This part is the pressure shell of a DN80 wedge gate valve, and it guides the gate. X runs along the pipe and Z up, from the gate's centre when shut.

- Hold water, light oil or steam at 16 bar and 150 °C; test at 24 bar.
- Pipe ends: GOST 33259 DN80 PN16, 210 ± 2 mm face to face, four 18 mm holes on 160.
- Two stainless seat rings, 93.9 mm outside, 80 bore, 12 long, sealed in for good. Their inner faces centre on X ±27 and lean 5°, closer together below. Each takes 42 kN.
- Gate: 128 mm wide, lifts 88 mm. Its side grooves are 12 mm wide, with roots 108 apart.
- Bonnet above Z 122.5: spigot 97 × 158 × 4 mm with R142 broad sides, a 2 mm gasket, six M12 bolts at (±60, ±42) and (0, ±93), 8.1 kN each.
- Name plate: R85, 2 mm pins at Z 114.5, ±29° from +Y.
- 2,000 a year.

The shell has to hold pressure and keep two leaning seats in place for good. I weld the seats in. Iron is hard to weld, so the body is cast steel, sand cast round a core that forms the chest.

The chest's walls are 9 mm. Its broad sides bulge to a radius of 141 mm, since flat ones would bend under pressure. At 24 bar their membrane stress is 2.4 × 141 / 9 = 38 MPa. Bending at the corners adds to that, and the shell test must prove it.

Each seat sits in a 94 mm bore. The shoulder behind it carries about 42,000 N / 1,700 mm² = 25 MPa.

Two ribs in the chest, 10 mm wide and 112 mm apart, run in the gate's grooves with 1 mm free on each side. On top, a recess 4 mm deep surrounds the bonnet's spigot with 0.2 mm to spare, so pressure can't push the gasket out. The top flange is milled below for the nuts, which leaves 15 mm.

The model, in CadQuery:

```python
"""Body."""

from math import copysign, cos, radians, sin, tan
import cadquery as cq

BORE, FACE_X, FLANGE_D, FLANGE_T, RAISED_D, RAISED_T = 80, 105, 195, 16.5, 133, 3
FLANGE_PCD, FLANGE_HOLE, NECK_D, WALL = 160, 18, 107, 9
CHEST_X, CHEST_Y, CHEST_ARC, CHEST_CORNER = 47.5, 78, 141, 16
OVAL_X, OVAL_Y, OVAL_ARC, OVAL_CORNER = 72.5, 107, 85, 55
OVAL_UNDER, NUT_FACE, BODY_TOP = 105, 107.5, 122.5
BONNET_BOLTS = [(60, 42), (0, 93), (-60, 42), (-60, -42), (0, -93), (60, -42)]
BOLT_HOLE, BACK_FACE_D, BACK_FACE_OUT = 14, 80, 29
PLATE_Z = 114.5
PLATE_PIN = 29
DRAFT = 1.1
EDGE_BREAK = 0.5
SEAT_X, SEAT_ANGLE, SEAT_D, SEAT_L, SEAT_PROUD = 27, 5, 94, 12, 5
GUIDE_W = 10
GUIDE_Y = 56
RECESS = 4
RECESS_OUT = 1.2
FLANGE_BACK = FACE_X - RAISED_T - FLANGE_T - 1  # the drafted back, at the bolt holes
PORTS = [cq.Plane((0, 0, 0), (0, s, 0), (s, 0, 0)) for s in (1, -1)]
SEATS = [
    cq.Plane((s * SEAT_X, 0, 0), (0, s, 0), (s * cos(radians(SEAT_ANGLE)), 0, -sin(radians(SEAT_ANGLE))))
    for s in (1, -1)
]


def polar(r, angle):
    return r * cos(radians(angle)), r * sin(radians(angle))


def bolt_circle(d, n=4, first=45):
    return [polar(d / 2, first + 360 * k / n) for k in range(n)]


def level(z):
    return cq.Plane((0, 0, z), (1, 0, 0), (0, 0, 1))


def holes(plane, places, d, depth, offset=0):
    return cq.Workplane(plane).workplane(offset=offset).pushPoints(places).circle(d / 2).extrude(-depth)


def chest_outline(grow=0):
    outline = cq.Sketch().rect(4 * CHEST_X, 2 * (CHEST_Y + grow))
    for side in (1, -1):
        centre = cq.Location((side * (CHEST_ARC - CHEST_X), 0, 0), (0, 0, 1), 90)
        outline = outline.push([centre]).circle(CHEST_ARC + grow, mode="i").reset()
    return outline.vertices().fillet(CHEST_CORNER + grow).reset()


def oval_outline():
    far = OVAL_X / tan(radians(DRAFT))
    return (
        cq.Sketch()
        .slot(2 * (OVAL_Y - OVAL_ARC), 2 * OVAL_ARC, 90)
        .polygon([(OVAL_X, 0), (0, far), (-OVAL_X, 0), (0, -far), (OVAL_X, 0)], mode="i")
        .reset()
        .vertices()
        .fillet(OVAL_CORNER)
        .reset()
    )


def chest(grow, top):
    half = chest_outline(grow).push([(0, -CHEST_Y)]).rect(4 * CHEST_X, 2 * CHEST_Y, mode="i").reset()
    bowl = cq.Workplane().placeSketch(half).revolve(180, (0, 0, 0), (1, 0, 0))
    return cq.Workplane().placeSketch(chest_outline(grow)).extrude(top).union(bowl)


def oval_flange():
    """The bonnet flange, whose underside leans up on both sides of the parting at Y = 0."""
    w = 2 * OVAL_Y
    rise = w * tan(radians(DRAFT))
    wedge = (
        cq.Workplane("YZ", origin=(-w, 0, 0))
        .polyline([
            (0, OVAL_UNDER),
            (w, OVAL_UNDER + rise),
            (w, BODY_TOP + 1),
            (-w, BODY_TOP + 1),
            (-w, OVAL_UNDER + rise),
        ])
        .close()
        .extrude(2 * w)
    )
    return cq.Workplane().placeSketch(oval_outline()).extrude(BODY_TOP).intersect(wedge)


def pipe_flange():
    """A pipe flange facing +Z, its back drafted on both sides of Y = 0."""
    face = FACE_X - RAISED_T
    back = face - FLANGE_T - 2
    w = FLANGE_D
    rise = w * tan(radians(DRAFT))
    wedge = (
        cq.Workplane("YZ", origin=(-w, 0, 0))
        .polyline([(-w, back - rise), (w, back + rise), (w, face + 1), (-w, face + 1)])
        .close()
        .extrude(2 * w)
    )
    neck = cq.Workplane(level(face)).circle(NECK_D / 2).extrude(-FLANGE_T - 14)
    r = NECK_D / 2 + 1
    flange = (
        cq.Workplane(level(face))
        .circle(FLANGE_D / 2)
        .extrude(-FLANGE_T - 6)
        .intersect(wedge)
        .edges("<Z")
        .fillet(2)
        .union(neck)
        .edges(cq.selectors.BoxSelector((-r, -r, back - 5), (r, r, back + 5), boundingbox=True))
        .fillet(6)
        .intersect(cq.Workplane().box(2 * w, w, 2 * w, centered=(True, False, True)))
    )
    raised = (
        cq.Workplane("XZ")
        .polyline([(0, face), *RAISED_FACE])
        .close()
        .revolve(360, (0, 0, 0), (0, 1, 0))
    )
    return flange.mirror("XZ", union=True).union(raised)


def body_outside():
    neck = (
        cq.Workplane()
        .cylinder(2 * (FACE_X - RAISED_T - FLANGE_T - 14), NECK_D / 2)
        .rotate((0, 0, 0), (0, 1, 0), 90)
    )
    x, y, r = CHEST_X + 1, CHEST_Y + 1, NECK_D / 2 + 1
    body = (
        chest(0, BODY_TOP)
        .union(neck)
        .edges(cq.selectors.BoxSelector((-x, -r, -r), (x, r, r), boundingbox=True))
        .fillet(8)
        .union(oval_flange())
        .edges(cq.selectors.BoxSelector((-x, -y, OVAL_UNDER - 1), (x, y, NUT_FACE), boundingbox=True))
        .fillet(3)
    )
    flange = pipe_flange()
    for angle in (90, -90):
        body = body.union(flange.rotate((0, 0, 0), (0, 1, 0), angle))
    return body


RAISED_FACE = [(RAISED_D / 2 + RAISED_T, FACE_X - RAISED_T), (RAISED_D / 2, FACE_X), (0, FACE_X)]
BACK_FACES = [(x + copysign(BACK_FACE_OUT, x), y) if x else (x, y + copysign(BACK_FACE_OUT, y)) for x, y in BONNET_BOLTS]
PLATE_PINS = [
    cq.Plane((0, OVAL_Y - OVAL_ARC, PLATE_Z), (0, 0, 1), (*polar(1, 90 + a), 0))
    for a in (PLATE_PIN, -PLATE_PIN)
]


def waterway(past=1):
    """The room inside the body, between its seat bosses and gate guides"""
    room = chest(-WALL, BODY_TOP + past)
    for seat in SEATS:
        room = room.cut(cq.Workplane(seat).workplane(offset=SEAT_PROUD).circle(SEAT_D / 2 + 5).extrude(30))
    guides = (
        cq.Workplane()
        .rarray(1, 2 * GUIDE_Y + 20, 1, 2)
        .box(GUIDE_W, 20, 2 * (BODY_TOP - RECESS - 2))
    )
    bore = cq.Workplane().cylinder(2 * (FACE_X + past), BORE / 2).rotate((0, 0, 0), (0, 1, 0), 90)
    return room.cut(guides).union(bore)


body = body_outside().cut(waterway())
cone = cq.Solid.makeCone(FLANGE_HOLE / 2 + 2 * EDGE_BREAK, FLANGE_HOLE / 2, 2 * EDGE_BREAK)
for port, seat in zip(PORTS, SEATS):
    body = body.cut(holes(port, bolt_circle(FLANGE_PCD), FLANGE_HOLE, 25, offset=FACE_X))
    body = body.cut(
        cq.Workplane(port)
        .workplane(offset=FLANGE_BACK - EDGE_BREAK)
        .pushPoints(bolt_circle(FLANGE_PCD))
        .eachpoint(lambda loc: cone.moved(loc), True)
    )
    body = body.cut(holes(seat, [(0, 0)], SEAT_D, SEAT_L, offset=SEAT_L))
body = body.cut(cq.Workplane(level(BODY_TOP)).placeSketch(chest_outline(RECESS_OUT)).extrude(-RECESS))
body = body.cut(holes(level(BODY_TOP), BONNET_BOLTS, BOLT_HOLE, BODY_TOP - NUT_FACE))
body = body.cut(holes(level(NUT_FACE), BACK_FACES, BACK_FACE_D, 6))
for place in PLATE_PINS:
    body = body.cut(holes(place, [(0, 0)], 2, 6, offset=OVAL_ARC))

edges = body.edges().vals()
ends = [e for e in edges if e.geomType() == "CIRCLE" and abs(e.Center().x) > FACE_X - RAISED_T - 1]
rims_and_mouths = [e for e in ends if round(2 * e.radius()) in (FLANGE_D, BORE, FLANGE_HOLE)]
# the outer edges of the nut faces, without their bolt holes and round walls
nut_faces = [
    e
    for e in edges
    if abs(e.Center().z - NUT_FACE) < 0.01
    and (e.geomType() != "CIRCLE" or e.radius() > BACK_FACE_D / 2 + 1)
]
top_edges = body.faces(">Z").edges().vals()
body = body.newObject([*rims_and_mouths, *nut_faces, *top_edges]).chamfer(EDGE_BREAK)

result = body
```
